A rail guide block needs its load-carrying piece, 100,000 a year, between a machine table and four rows of thirteen 3.5 mm balls. From the rail's foot and middle, the table face is at 30 mm, with M5 screws on 32 x 36 mm entering 6 mm and a shoulder at 22 mm; the loaded balls run at ±9.5 mm, heights 10.7 and 17.1 mm, touching at 45° with up to 14.8 kN a row, and return at ±16.5 mm on the same heights. Plastic end caps locate by 2.9 mm bosses at (±13, 26), with M2.5 screws at (±9, 24.6) and M2 at (±19, 13.9); M2 screws from below hold a ball retainer on the middle, ±15 mm along, and seal strips at ±13.2 mm, ±18 mm along, while the rail's head, 20 mm wide, passes between the legs.

Ball contact calls for a hard surface and the tapped holes for a tough one, so the steel is 20MnCr5, carburised at the raceways. At this volume a U-shaped drop forging saves milling the channel from solid.

The section is constant over 47 mm, which holds thirteen balls. Raceways are drilled inside the forged legs, opened by milling the channel, then ground to 1.82 mm radius, slightly over the ball's 1.75. Their last 5 mm fall away by 0.025 mm, so that balls take load by degrees.

Return bores are 3.8 mm, giving 0.3 mm of play, and leave 3.3 mm of steel behind the raceway. The M5 threads are 7 mm deep; their drill points stop about 1.9 mm from the upper return bores.

The bridge is 9.2 mm thick at its relieved middle, to resist the legs spreading. Only the table pads and the upper side bands stand proud for grinding, and a small groove marks the datum side.

The model, in build123d:

```python
"""Body."""

import math
from build123d import *

RAIL_X = 10
HEAD_Z = 13.9  # middle of the rail's head, midway between the ball rows
LAND_GAP = 0.15
BALL_D = 3.5
ROW_X, ROW_RISE = 9.5, 3.2
TURN_R = 3.5
RACE_R, CONTACT_ANGLE = 0.52 * BALL_D, 45
CROWN, CROWN_L = 0.025, 5  # a raceway falls away at each end, so that a ball takes its load by degrees
PASSAGE_D, MOUTH_D = 3.8, 4.1
RETURN_X = ROW_X + 2 * TURN_R
BODY_X, BODY_TOP_Z, BODY_LOW_Z = 22, 30, 4.6
BODY_L = 47
LEG_X, LEG_CHAMFER = 21.3, 1.6
BAND_Z, MARK_Z, MARK_W, MARK_DEEP = 22, 26, 0.8, 0.3  # side bands; a groove marks the datum side
PAD_X, PAD_H, EDGE_CHAMFER = 10, 0.6, 0.5  # table pads
BRIDGE_Z, WALL_X, ROOT_R = 20.2, 9.7, 0.5  # the channel
LAND_X = RAIL_X + LAND_GAP
MOUNT_ACROSS, MOUNT_ALONG = 32, 36
MOUNT_TAP = {"d": 5, "deep": 7, "drill": 4.2, "drill_deep": 8.4}
END_TAP = {"d": 2, "deep": 5.5, "drill": 1.6, "drill_deep": 6.7}
CAP_TAP = {"d": 2.5, "deep": 4.5, "drill": 2.05, "drill_deep": 5.8}
BOTTOM_TAP = {"d": 2, "deep": 2.4, "drill": 1.6, "drill_deep": 3.1}
TAP_CHAMFER, DRILL_POINT = 0.1, 140
BOSS_X = 13
BOSS_Z = 26
BOSS_D = 3
BOSS_DEEP = 2
CAP_SCREW_X = 9
CAP_SCREW_Z = 24.6
SCREW_X = 19
LOW_HEAD_H = 0.6
STRIP_T = 0.5
STRIP_Z = BODY_LOW_Z + LOW_HEAD_H + STRIP_T
REBATE_X = 16.5
BOTTOM_SCREW_X, BOTTOM_SCREW_Y = 13.2, 18
FLANGE_T = 0.8
FLANGE_Z = STRIP_Z + FLANGE_T
BRIDGE_SCREW_Y = 15


def pair(x, z):
    return [(-x, z), (x, z)]


def rows(x, rise=ROW_RISE):
    return pair(x, HEAD_Z + rise) + pair(x, HEAD_Z - rise)


def symmetric(half):
    """A closed outline from its right half, given from the bottom upward."""
    return half + [(-x, z) for x, z in reversed(half)]


def flared(r, length, flare, run):
    """Radius and y along a ball groove that widens by flare over the last run of each end."""
    return [(r + flare, -length / 2), (r, run - length / 2), (r, length / 2 - run), (r + flare, length / 2)]


RACE_SHIFT = Vector(RACE_R - BALL_D / 2, 0).rotate(Axis.Z, CONTACT_ANGLE)
RACES = rows(ROW_X - RACE_SHIFT.X, ROW_RISE - RACE_SHIFT.Y)
RACE_PROFILE = flared(RACE_R, BODY_L, CROWN, CROWN_L)
MOUNTS = pair(MOUNT_ACROSS / 2, -MOUNT_ALONG / 2) + pair(MOUNT_ACROSS / 2, MOUNT_ALONG / 2)
BOTTOM_SCREWS = pair(BOTTOM_SCREW_X, -BOTTOM_SCREW_Y) + pair(BOTTOM_SCREW_X, BOTTOM_SCREW_Y)
BRIDGE_SCREWS = [(0, -BRIDGE_SCREW_Y), (0, BRIDGE_SCREW_Y)]
END_SCREWS = pair(SCREW_X, HEAD_Z)
CAP_SCREWS = pair(CAP_SCREW_X, CAP_SCREW_Z)
BOSSES = pair(BOSS_X, BOSS_Z)
SIDES = [Rot(0, 0, 0), Rot(0, 0, 180)]
ENDS = [side * Plane.XZ.offset(BODY_L / 2).location for side in SIDES]  # near, far; z points outward


def blind_hole(d, deep, drill=None, drill_deep=None):
    """A chamfered hole down from z = 0 that ends in the drill's point; tapped, if a core drill is given."""
    wall = [(d / 2 + TAP_CHAMFER, 0), (d / 2, -TAP_CHAMFER), (d / 2, -deep)]
    if drill:
        wall += [(drill / 2, -deep), (drill / 2, -drill_deep)]
    r, floor = wall[-1]
    with BuildPart() as hole:
        with BuildSketch(Plane.XZ):
            Polygon((0, 0), *wall, (0, floor - r / math.tan(math.radians(DRILL_POINT / 2))), align=None)
        revolve(axis=Axis.Z)
    return hole.part


def ball_groove(profile):
    with BuildPart() as groove:
        with BuildSketch():
            Polygon((0, profile[0][1]), *profile, (0, profile[-1][1]), align=None)
        revolve(axis=Axis.Y)
    return groove.part


with BuildPart() as body:
    with BuildSketch(Plane.XZ) as section:
        Polygon(*symmetric([(LEG_X - LEG_CHAMFER, BODY_LOW_Z), (BODY_X, BODY_LOW_Z + LEG_CHAMFER + BODY_X - LEG_X),
                            (BODY_X, BODY_TOP_Z - EDGE_CHAMFER), (BODY_X - EDGE_CHAMFER, BODY_TOP_Z)]), align=None)
        for x, z in (WALL_X, BRIDGE_Z), (REBATE_X, FLANGE_Z):  # channel and rebates
            RectangleRounded(2 * x, 2 * z, ROOT_R, mode=Mode.SUBTRACT)
        chamfer(section.vertices().sort_by_distance((0, FLANGE_Z))[:2], LEG_CHAMFER)
        with Locations(pair(LEG_X + 1, 0)):  # reliefs below the side bands
            RectangleRounded(2, 2 * BAND_Z, ROOT_R, mode=Mode.SUBTRACT)
        with Locations((0, BODY_TOP_Z - PAD_H + 1)):  # relief between the table pads
            RectangleRounded(2 * PAD_X, 2, ROOT_R, mode=Mode.SUBTRACT)
        with Locations((BODY_X, MARK_Z)):
            Rectangle(2 * MARK_DEEP, MARK_W, mode=Mode.SUBTRACT)
        with Locations((0, HEAD_Z)):  # the lands clear the rail's head
            Rectangle(2 * LAND_X, 2 * ROW_RISE, mode=Mode.SUBTRACT)
        with Locations(rows(RETURN_X)):
            Circle(PASSAGE_D / 2, mode=Mode.SUBTRACT)
    extrude(amount=BODY_L / 2, both=True)
    with Locations([(x, 0, z) for x, z in RACES]):
        add(ball_groove(RACE_PROFILE), mode=Mode.SUBTRACT)
    with Locations(ENDS):
        with Locations(RACES + rows(RETURN_X)):  # chamfers ease the balls in
            Cone(0, MOUTH_D / 2, MOUTH_D / 2, align=(Align.CENTER, Align.CENTER, Align.MAX), mode=Mode.SUBTRACT)
        with Locations(END_SCREWS):
            add(blind_hole(**END_TAP), mode=Mode.SUBTRACT)
        with Locations(CAP_SCREWS):
            add(blind_hole(**CAP_TAP), mode=Mode.SUBTRACT)
        with Locations(BOSSES):
            add(blind_hole(BOSS_D, BOSS_DEEP), mode=Mode.SUBTRACT)
    with Locations((0, 0, BODY_TOP_Z)), Locations(MOUNTS):
        add(blind_hole(**MOUNT_TAP), mode=Mode.SUBTRACT)
    for z, places in (FLANGE_Z, BOTTOM_SCREWS), (BRIDGE_Z, BRIDGE_SCREWS):
        with Locations(Pos(0, 0, z) * Rot(180, 0, 0)), Locations(places):
            add(blind_hole(**BOTTOM_TAP), mode=Mode.SUBTRACT)

result = body.part
```
